Joins a toy robot's torso to the turning spindle in its chassis. Datum: waist axis, underside of the waist gearbox; z up, mm.
- Spindle: 14 mm at z 15.6, tapering 0.6 degrees a side to 13.5 at its top, z 37.5. Two keyways at ±y: 3.6 wide with their floors 5.4 from the axis at z 15.6, 4.1 and 5.2 at the top. Pilot holes at x ±4.6. Its wire passage, 8.2 x 4.6, must stay open.
- Gearbox collar: bore 22.1 to 22.3, z 16.4 to 24.6. It steadies the torso.
- Clutch spring, 17.2 across, pushes up with 10 N at z 30.5. The 18.4 mm disc under it must move freely, up to z 19.6.
- Torso floor: z 33.6, 2 thick, with a 17.15 hole, a slot 1.8 wide across it, and screws at y ±16.
- Car deck below, at z 25. Folded fists sweep outside radius 42.
- Loads: 200 mN m at most; 120 N sideways at the collar from a child's push. 190 rpm.
- Visible and white. 100,000 a year.

One white ABS moulding serves as bearing neck, spring seat and the torso's visible base.

- The neck is 22 mm across and runs in the collar, greased. Under a push it bears 120 / (22 x 6.6) = 0.8 MPa; it rubs at 0.2 m/s, so it needs no separate sleeve.
- The neck's 19 mm bore clears the clutch disc and the spring, which is 14.8 inside and is guided by the spindle. Its end forms the spring's seat.
- Above the seat a socket fits the spindle and its keyways with 0.05 of play, so the keys take the torque. Two screws draw the ring down and compress the spring on the way.
- A 17 mm cap and two thin keys centre the torso and turn it. Four ribs and two screw bosses carry its floor.
- Outside, a cone of 1.2 mm wall widens from radius 20.5 to 31 and hides the joint. It starts 0.6 above the deck.

CAD program (build123d, mm):

```python
"""Waist ring. The origin is on the waist axis at the ground, 44 below the gearbox's underside: z here is the brief's z plus 44."""

import math
from build123d import *

WALL = 1.5
THIN_WALL = 1.2
DRAFT = 0.6
SCREW_D = 2.2
PILOT_D = 1.8
CLEAR_D = 2.4
BOSS_D = 4.6
FACE = 3.2
TIER = 3.4
GEAR_FLOOR = 2.4  # first plane of gears, from the gearbox's underside


def both(*places):
    """Each place on the right and on the left."""
    return [(side * x, *rest) for x, *rest in places for side in (-1, 1)]


def tier(k):
    return GEAR_FLOOR + k * TIER


WHEEL_R = 37
AXLE_Z = WHEEL_R
WAIST_Z = 44
SPINDLE_D = 14
SPINDLE_TOP = 37.5
SPINDLE_SCREW_X = 4.6
KEYWAY_W, KEYWAY_R, WIRE_WAY = 3.6, 5.4, (8.2, 4.6)  # the keys bear 6.15 from the axis; the visor's plug passes the way
CLUTCH_Z = tier(3) + FACE
SPRING_SEAT = 30.5
NECK_D = 22
NECK_FOOT = 18
RING_R, RING_TOP, RING_FOOT_R, RING_FOOT_Z = 31, 82, 20.5, 69.6
RING_CAP_D, RING_CAP_TOP, RING_KEY, RING_RIB_R = 17, WAIST_Z + SPINDLE_TOP + WALL, (10, 1.6), 16  # the cap and its keys (reach, width) locate the torso
RING_SCREWS = [(0, -RING_RIB_R), (0, RING_RIB_R)]
BELLY_Z, BELLY_PAD = 77.6, 2


def post(d, root, tip, mode=Mode.ADD, draft=DRAFT):
    """A round boss or core pin along z, d across at its tip and wider toward its root."""
    radii = [d / 2 + abs(tip - root) * math.tan(math.radians(draft)), d / 2][::1 if tip > root else -1]
    foot = Plane.XY.offset(min(root, tip))
    add(Solid.make_cone(*radii, abs(tip - root), foot) if draft else Solid.make_cylinder(d / 2, abs(tip - root), foot), mode=mode)


def hole(d, a, b):
    """A parallel hole along z."""
    post(d, a, b, Mode.SUBTRACT, 0)


def pilot(mouth, end):
    """A tapered blind hole along z, in which a tapping screw forms its thread; it has its size one diameter in."""
    post(PILOT_D - 2 * (abs(end - mouth) - SCREW_D) * math.tan(math.radians(DRAFT)), mouth, end, Mode.SUBTRACT)


def drafted(face, root, tip, draft=DRAFT):
    """A face of the xy plane drawn from level root to level tip, narrowing on its way."""
    face = face if face.normal_at().Z > 0 else -face
    prism = Solid.extrude_taper(face, (0, 0, abs(tip - root)), draft)
    return (prism if tip > root else prism.mirror(Plane.XY)).translate((0, 0, root))


def block(x0, x1, y0, y1, root, tip, draft=DRAFT):
    """A rib or pocket with these sizes at its root."""
    return drafted(Face(Wire.make_polygon([(x0, y0), (x1, y0), (x1, y1), (x0, y1)])), root, tip, draft)


def upright(face, low=AXLE_Z, high=80):
    return Solid.extrude(face.translate((0, 0, low)), (0, 0, high - low))


def keyed_shaft(root, tip, play=0, draft=DRAFT):
    """The spindle above the waist gear, with a keyway on either side."""
    grown = play - (tip - root) * math.tan(math.radians(draft))
    with BuildPart(mode=Mode.PRIVATE) as shaft:
        post(SPINDLE_D + 2 * grown, root, tip, draft=draft)
        with PolarLocations(0, 2):
            add(block(grown - KEYWAY_W / 2, KEYWAY_W / 2 - grown, KEYWAY_R + grown, SPINDLE_D, tip, root, draft), mode=Mode.SUBTRACT)
    return shaft.solid()


def wire_way():
    with BuildSketch() as outline:
        SlotOverall(*WIRE_WAY, rotation=90)
    return outline.face()


neck, bore, seat, floor = NECK_D / 2, NECK_D / 2 - WALL, WAIST_Z + SPRING_SEAT, RING_FOOT_Z + THIN_WALL
with BuildPart() as ring:  # on the free spring its neck and socket have already entered, and its screws draw it down the last 6 mm
    with BuildSketch(Plane.XZ) as section:
        Polygon((0, BELLY_Z), (neck - 0.1, BELLY_Z), (neck, floor), (RING_FOOT_R - 0.5, floor), (RING_R - 1.2, RING_TOP - 0.6), (RING_R - 1.15, RING_TOP), (RING_R - 0.2, RING_TOP),
                (RING_R, RING_TOP - 1), (RING_FOOT_R, RING_FOOT_Z), (neck, RING_FOOT_Z), (neck - 0.08, WAIST_Z + NECK_FOOT + 0.4), (neck - 0.4, WAIST_Z + NECK_FOOT),
                (bore, WAIST_Z + NECK_FOOT), (bore - 0.15, seat), (0, seat), align=None)
        fillet(section.vertices().filter_by_position(Axis.Y, RING_FOOT_Z - 0.1, floor + 0.1), THIN_WALL / 2)
    revolve(axis=Axis.Z)
    post(RING_CAP_D - 0.1, BELLY_Z, RING_CAP_TOP)
    chamfer(ring.faces().sort_by(Axis.Z)[-1].edges(), 0.4)
    add(block(-RING_KEY[1] / 2, RING_KEY[1] / 2, -RING_KEY[0], RING_KEY[0], BELLY_Z, BELLY_Z + BELLY_PAD + 1))
    with PolarLocations(0, 4):  # the torso stands on these
        add(block(neck - 0.5, RING_RIB_R + 1, -0.6, 0.6, floor - 0.2, BELLY_Z))
    with Locations(RING_SCREWS):
        post(BOSS_D, floor - 0.2, BELLY_Z)
        pilot(BELLY_Z, floor)
    add(keyed_shaft(WAIST_Z + CLUTCH_Z - 0.2, WAIST_Z + SPINDLE_TOP, 0.05), mode=Mode.SUBTRACT)
    chamfer(ring.faces().filter_by(Plane.XY).filter_by_position(Axis.Z, seat - 0.1, seat + 0.1)[0].inner_wires()[0].edges(), 0.4)
    add(upright(wire_way(), seat, RING_CAP_TOP), mode=Mode.SUBTRACT)
    with Locations(both((SPINDLE_SCREW_X, 0))):
        hole(CLEAR_D, seat, RING_CAP_TOP)

result = ring.part
```
